- Drives and carries one wheel of an indoor robot.
- Positions count along the axis from the motor's mounting face, outward.
- Motor side: a clamp coupling from 3.5 to 25.5 mm, bore 8 mm, with a 3 × 3 × 10 mm key. The motor's own shaft fills it up to 14 mm.
- Two ball bearings of 12 mm bore at 28 to 36 and 42 to 50 mm, with a loose spacer between their inner rings. The inner rings are 17.1 mm across and turn with the axle.
- Wheel hub from 50 to 90 mm, bore 12 mm, with a 4 × 4 × 20 mm key centred at 63 mm. An M5 screw and washer hold it from outside.
- Load: 190 N at 81 mm, turning; 4 N m peak torque.
- Dry shop floors. 80 a year.

Everything on this axle has to stack up and be pulled tight by one screw. A collar 16 mm across, ending at 28 mm, backs the first inner ring without touching the outer one. The axle ends at 89.5 mm, half a millimetre inside the hub's face, so the M5 screw clamps hub, rings and spacer against the collar.

I turn it from C45 and black it. Both bearing seats and the wheel seat come from one chucking, so they run true. The bearing seats are 12.01 mm for a press fit and the wheel seat is 11.98 mm so that the hub slides on.

The stub is the thin spot. Taking only the 6.2 mm left beside its keyway, 4 N m gives 16 × 4,000/(π × 6.2³) = 85 MPa. Under the wheel, where the keyway starts, 190 N × 28 mm on 9.5 mm gives about 63 MPa. Both are low for C45. The stub's keyway runs out at its end.

The part in FreeCAD (millimetres):

```python
"""Wheel axle."""

import FreeCAD as App
import Part
from FreeCAD import Vector

Z = Vector(0, 0, 1)
PITCH = {2: 0.4, 3: 0.5, 4: 0.7, 5: 0.8, 6: 1}
THREAD_DEEP = {3: 8, 4: 10, 5: 12, 6: 14}
TIGHT, FIRM = 0.02, 0.01  # under size for the wheel seat and P9 keyways; over size for k5 bearing seats
BLOCK = 50
AXLE_D, AXLE_STUB, AXLE_START, AXLE_COLLAR, AXLE_END = 12, 8, 15, 28, 89.5
WHEEL_KEY = dict(shaft=AXLE_D, wide=4, long=20, at=63, deep=2.5, hub=1.8)  # DIN 6885 A, with its depths in shaft and hub
STUB_KEY = dict(shaft=AXLE_STUB, wide=3, long=10, at=20.3, deep=1.8, hub=1.4)  # DIN 6885 A
KEY_PLAY = 0.1
AXLE_KEYWAYS = WHEEL_KEY, STUB_KEY | dict(long=STUB_KEY["long"] + 4, at=STUB_KEY["at"] - 2)  # the stub's runs out at its end
COLLAR_D = 16


def tapped(way, spot, m):
    """A blind thread, with the tap drill three pitches deeper."""
    depth = THREAD_DEEP[m]
    thread = Part.makeCylinder(m / 2, depth, spot, way)
    drill = Part.makeCylinder((m - PITCH[m]) / 2, depth + 3 * PITCH[m], spot, way)
    return thread.fuse(drill)


def turned(corners):
    """A turned piece from its half section (radius, z)."""
    points = [Vector(r, 0, z) for r, z in corners]
    face = Part.Face(Part.makePolygon([*points, points[0]]))
    return face.revolve(Vector(0, 0, 0), Z, 360)


def key_shape(key, play=0, tight=0):
    """A round-ended key in a shaft along z, or its keyway."""
    x = key["shaft"] / 2 - key["deep"]
    r = (key["wide"] - tight) / 2
    low = key["at"] - (key["long"] + play) / 2 + r
    high = key["at"] + (key["long"] + play) / 2 - r
    a, b, c, d = Vector(x, -r, low), Vector(x, r, low), Vector(x, r, high), Vector(x, -r, high)
    plan = Part.Wire([
        Part.Arc(a, Vector(x, 0, low - r), b).toShape(),
        Part.LineSegment(b, c).toShape(),
        Part.Arc(c, Vector(x, 0, high + r), d).toShape(),
        Part.LineSegment(d, a).toShape(),
    ])
    return Part.Face(plan).extrude(Vector(key["wide"], 0, 0))


def axle_profile():
    stub, seat, hub, collar = AXLE_STUB / 2, (AXLE_D + FIRM) / 2, (AXLE_D - TIGHT) / 2, COLLAR_D / 2
    return [(stub - 0.5, AXLE_START), (stub, AXLE_START + 0.5), (stub, AXLE_COLLAR - 2), (collar, AXLE_COLLAR - 2), (collar, AXLE_COLLAR),
            (seat, AXLE_COLLAR), (seat, BLOCK - 0.5), (hub, BLOCK), (hub, AXLE_END - 0.5), (hub - 0.5, AXLE_END)]


axle = turned([(0, AXLE_START), *axle_profile(), (0, AXLE_END)])
for keyway in AXLE_KEYWAYS:
    axle = axle.cut(key_shape(keyway, KEY_PLAY, TIGHT))
axle = axle.cut(tapped(-Z, Vector(0, 0, AXLE_END), 5))

result = axle.removeSplitter()
Part.show(result)
```
